People carry a 6 kg surveying instrument by a detachable handle that snaps onto two of these, one on top of each upright. The handle's jaws need a 10 mm neck under a 13 mm head, with the head's underside 11.5 mm above the upright and its top no higher than 16 mm. What it stands on is a flat aluminium wall 4 mm thick, closed to a fitter from below once the instrument is built. On the upright's outer side the wall ends 8 mm from the stud's centre; 0.8 mm further out begins a moulded side cover, flush with the wall's top, which is slid on from the side after the stud is in place. Allow 100 N of pull on each for a jerk on the way out of a car, and expect rain, grit and the handle going on and off daily; 8,000 a year.

Daily snapping on and off would soon wear paint or soft metal, so this is 303 stainless, turned from bar. Neck and head follow the handle: 10 mm up to 11.5 mm, then a 13 mm head to 15 mm, with a 0.8 mm chamfer that guides the jaws.

A single central screw could work loose as the handle twists, and the thin wall gives it little thread. Instead the stud has a 22 mm flange, 2 mm thick, held from above by two M2 screws. The screws stand 8.6 mm from the centre, so their 3.8 mm heads just clear the stud's own head and a key goes straight down past it. With 100 N of pull each screw carries 50 N, or 24 MPa. The wide flange spreads sideways tugs over the wall.

On the outer side a fully round flange would be too wide: it would reach 11 mm from the centre, 3 mm past the wall's edge, and lie over the side cover with no gap, so a cover that sits slightly high would catch under it. The flange therefore has a flat milled on that side, 8 mm from the centre and parallel to the line through the two screws, which leaves the screw holes untouched. It ends level with the wall's edge, 0.8 mm short of the cover. The screws would also let the stud go on the wrong way round, so the fitter turns the flat outward on each upright.

The part in CadQuery (millimetres):

```python
"""Handle stud."""

import cadquery as cq

HANDLE_SCREW_Y = 8.6
WALL_EDGE = 8  # from the stud's centre, on the upright's outer side (+x)

stud = (
    cq.Workplane("XZ")
    .polyline([
        (0, 0),
        (22 / 2 - 0.3, 0), (22 / 2, 0.3),
        (22 / 2, 2 - 0.3), (22 / 2 - 0.3, 2),
        (10 / 2, 2), (10 / 2, 11.5),
        (13 / 2, 11.5),
        (13 / 2, 15 - 0.8), (13 / 2 - 0.8, 15),
        (0, 15),
    ])
    .close()
    .revolve(360, (0, 0), (0, 1))
    .copyWorkplane(cq.Workplane("XY", origin=(0, 0, 2)))
    .pushPoints([(0, HANDLE_SCREW_Y), (0, -HANDLE_SCREW_Y)])
    .hole(2.2, 2)
)

# a flat keeps the flange off the side cover
stud = stud.cut(cq.Workplane("YZ", origin=(WALL_EDGE, 0, 0)).rect(40, 40).extrude(10))

result = stud
```
